To load a wafer, its round support is pulled 131 mm to the left on a ball guide. Design the carrier that brings it out. Measure from the support's turning axis and from the carrier's top face, x to the right, y to the rear.

- **Guide rail:** 170 mm long, from x = −65 to 105, on a vertical face at y = −17, centre line 10.5 mm down, M3 screws every 20 mm. Its carriage is 39.9 mm long and stays at x = −45.
- **Home stop:** the end of a fixed steel plate at x = −70, y = −27 to −37. The carrier must stay there by itself.
- **Support:** turns on a 12 mm spigot 9.3 mm long, held from below by a 0.8 mm spring washer and a 20 mm washer.
- **Squaring:** a 4 mm pin hangs down 10 mm at (0, 21) and moves 3 mm each way. An M6 x 0.5 screw from the left pushes it, against an M10 spring plunger from the right, both 7.5 mm down.

The screw's knob starts at x = −82. Forty a year, clean room air.

Everything here hangs on squareness between the rail face, the spigot bore and the top face, so I mill it from one piece of 6061, 15 mm thick. Hard anodising gives the turning support a surface that does not wear.

A bar 12 mm thick backs the whole rail. Behind it a pad carries the support. At the left an 8 mm arm reaches forward to meet the steel plate's end. An 8 mm magnet in the arm holds the carrier home, and a 6.1 mm hole steadies the long squaring screw.

A 3 mm pin in the bar at x = 107.5 ends the pull against the carriage: 107.5 − 1.5 + 45 − 20 = 131 mm.

The spigot bore has a 22 mm recess below, which leaves 8.5 mm of bore. The 9.3 mm spigot then stands 0.8 mm proud, just the height of the spring washer. The slot for the hanging pin is 10 mm wide, so its ends stop a 4 mm pin at 3 mm each way.

The model, in build123d:

```python
"""Carrier that brings the wafer's support out to the left.

The origin is on the support's turning axis, 103.5 mm below the carrier's top face; z points up.
"""

from build123d import *

PRESS = 0.02  # a dowel's hole is reamed so much under size
MINI_H = 10
UPRIGHT_Y = (-65, -47)
LIFT_Z = 93
LIFT_T = 10
LIFT_ENDS = (-70, 26)
LIFT_Y = UPRIGHT_Y[1] + MINI_H + LIFT_T
DRAWER_T, DRAWER_Y, DRAWER_ARM, DRAWER_PAD = 15, LIFT_Y + MINI_H, 8, (-24, 42)
LOAD_HOLES = range(-70, 71, 20)
LOAD_MIDDLE = 20
LOAD_STOP = 107.5
COLLAR_Z = 103.5
SPIGOT_D = 12
SPIGOT_L = 9.3
THETA_R = 21
THETA_Z = 96
THETA_WAY = 3
UP = (Align.CENTER, Align.CENTER, Align.MIN)
CUT = Mode.SUBTRACT


def from_front(x, z):
    """A place in the plane y = 0, with z pointing to the front."""
    return Pos(x, 0, z) * Rot(X=90)


def holes(d, z0, z1, *places):
    """Holes from z0 to z1 in the piece being built."""
    with Locations(*(places or [(0, 0)])), Locations((0, 0, z0)):
        Cylinder(d / 2, z1 - z0, align=UP, mode=CUT)


def block(x, y, z, mode=Mode.ADD):
    """A box between limits, in the piece being built."""
    with Locations((x[0], y[0], z[0])):
        Box(x[1] - x[0], y[1] - y[0], z[1] - z[0], align=Align.MIN, mode=mode)


TANGENT = Pos(0, THETA_R, THETA_Z) * Rot(Y=90)
MAGNET = Pos(LIFT_ENDS[0], LIFT_Y - LIFT_T / 2, THETA_Z) * Rot(Y=-90)

arm, (left, right), front, back = LIFT_ENDS[0], DRAWER_PAD, DRAWER_Y, THETA_R + 10
height = (COLLAR_Z - DRAWER_T, COLLAR_Z)
with BuildPart() as drawer:
    block((arm, LOAD_STOP + 4.5), (front, front + 12), height)
    block((arm - DRAWER_ARM, arm), (LIFT_Y - LIFT_T - 2, back), height)
    block((left, right), (front, back), height)
    corners = drawer.edges().filter_by(Axis.Z).filter_by_position(Axis.Y, front, front + 12)
    fillet(corners.filter_by_position(Axis.X, arm, right), 4.2)
    holes(SPIGOT_D, *height)
    holes(22, height[0], COLLAR_Z - SPIGOT_L + 0.8)
    with BuildSketch(Plane.XY.offset(COLLAR_Z)), Locations((0, THETA_R)):  # its ends stop the guide pin
        RectangleRounded(4 + 2 * THETA_WAY, 13, 3.2)
    extrude(amount=-DRAWER_T, mode=CUT)
    for d, span in ((10, (0, right)), (6, (left, 0)), (6.1, (arm - DRAWER_ARM, arm))):
        holes(d, *span, TANGENT)
    holes(8.1, 0, DRAWER_ARM, MAGNET)
    holes(3, -front - 7.5, -front, *[from_front(LOAD_MIDDLE + x, LIFT_Z) for x in LOAD_HOLES])
    holes(3 - PRESS, 0, -front, from_front(LOAD_STOP, LIFT_Z))

result = drawer.part
```
